Twelve joints in a drone's landing frame have the same geometry, so one part should serve them all. At each, one tube ends square against another that runs through.

Datum: where the two axes cross.

- Both tubes are aluminium, 18 mm outside with a 1 mm wall.
- The through tube has a 3.4 mm hole at the datum.
- The other tube ends 11 to 11.5 mm from the datum and has a 3.4 mm hole at 21 mm.
- Both holes are square to the plane of the tubes and take M3 bolts with nuts.

The highest load is a hard landing, which pushes the ending tube toward the other with 121 N. It comes at the four joints on the skids, where the ending tube is a leg and ends at 11 mm. Wet, muddy, 0 to 45 °C. We need 2,400 a year.

At 2,400 identical pieces a year a mould pays, and glass-filled nylon is stiff, light and does not corrode. The mould parts in the plane of the tubes, with a slide for each of the three mouths.

The bores are 18.2 mm at their inner ends and widen by 0.6° per side, so the slides pull out. The through sleeve is 23 mm across and 26 mm long; the branch reaches 30 mm from the datum. Outside the bosses the sleeves' walls stay close to 2 mm. But a branch that ran on down to the through sleeve would leave two solid corners 5.5 mm thick between the through bore and the ending tube's shoulder, one on the side of the bolts' heads and one on that of the nuts. They would cool last, and sink or draw voids. So both are cored from outside down to the 23 mm round of the through sleeve, with 2 mm left under the shoulder and a 2 mm rib along the middle. At most 3.6 mm is left, where shoulder, rib and sleeve meet. The pockets widen outward by about 1° per side, so the mould's two halves form them without another slide.

On the skids the ending tube stands on a shoulder at 11 mm. Its end has 53 mm² of metal, so 121 N presses on the nylon with 2.3 MPa. Over the pockets the tube's wall, at its middle, stands up to 1.3 mm outside the sleeve, and bends the 2 mm floor with under 5 MPa. That push does not load the bolt. A tube that ends at 11.5 mm stops 0.5 mm short of the shoulder, and its bolt has only 0.4 mm of play, so there the bolt takes the push. Even 121 N would press the bolt on the tube's two 1 mm walls with only 20 MPa.

Round bosses, 24 mm over both ends, give the bolt heads and nuts flat seats on the curved sleeves. Without them the heads would dig in.

The model, in FreeCAD:

```python
"""Tee."""

import math
import FreeCAD as App
import Part
from FreeCAD import Vector

LEAD_IN = 0.5
TUBE_D = 18
TUBE_PLAY = 0.2
TEE_D, TEE_RUN, TEE_BRANCH, TEE_SEAT, TEE_BOLT, TEE_FLATS = 23, 26, 30, 11, 21, 24
CORED_WALL, CORED_DRAFT = 2, 0.2          # the shoulder's floor and the rib between the pockets; what both gain toward the middle
CLEAR = {3: 3.4, 4: 4.5, 5: 5.5}
UP = Vector(0, 0, 1)
DOWN = Vector(0, 0, -1)
EAST = Vector(1, 0, 0)
WEST = Vector(-1, 0, 0)
NORTH = Vector(0, 1, 0)


def rod(d, start, way, length):
    return Part.makeCylinder(d / 2, length, start, way)


def half_section(start, way, *corners):
    """The half section of a round piece, as (radius, z)."""
    side = way.cross(UP)
    points = [start + side * r + way * z for r, z in corners]
    return Part.Face(Part.makePolygon(points + points[:1]))


def tee_bores():
    """The three cores of a tee, each with 0.6 degrees of draft: as (start, direction, length)."""
    return [(Vector(0, 0, 0), EAST, TEE_RUN / 2), (Vector(0, 0, 0), WEST, TEE_RUN / 2), (Vector(0, TEE_SEAT, 0), NORTH, TEE_BRANCH - TEE_SEAT)]


def tee_core(start, way, length):
    r = (TUBE_D + TUBE_PLAY) / 2
    wide = r + length * math.tan(math.radians(0.6))
    section = half_section(start, way, (0, 0), (r, 0), (wide, length - LEAD_IN), (wide + LEAD_IN, length), (0, length))
    return section.revolve(start, way, 360)


tee = rod(TEE_D, Vector(-TEE_RUN / 2, 0, 0), EAST, TEE_RUN)

# The branch starts just under its shoulder, which leaves a pocket above the through sleeve on either side
r, low = TEE_D / 2 - 0.2, TEE_SEAT - CORED_WALL
section = half_section(Vector(0, 0, 0), NORTH, (0, low - CORED_DRAFT), (r, low), (r, TEE_BRANCH), (0, TEE_BRANCH))
tee = tee.fuse(section.revolve(Vector(0, 0, 0), NORTH, 360))

# the rib along the middle of both pockets
edge, foot, high = CORED_WALL / 2, CORED_WALL / 2 + CORED_DRAFT, r - 0.3
corners = [(foot, 0), (edge, high), (-edge, high), (-foot, 0), (-edge, -high), (edge, -high), (foot, 0)]
rib = Part.Face(Part.makePolygon([Vector(x, 0, z) for x, z in corners]))
tee = tee.fuse(rib.extrude(NORTH * (low + CORED_WALL / 2)))

for way in (UP, DOWN):          # seats for the bolts' heads and nuts
    for y in (0, TEE_BOLT):
        tee = tee.fuse(Part.makeCone(4.5, 4, TEE_FLATS / 2, Vector(0, y, 0), way))
tee = tee.removeSplitter()

for start, way, length in tee_bores():
    tee = tee.cut(tee_core(start, way, length))
for y in (0, TEE_BOLT):
    tee = tee.cut(rod(CLEAR[3], Vector(0, y, -TEE_FLATS / 2), UP, TEE_FLATS))

result = tee.removeSplitter()
Part.show(result)
```
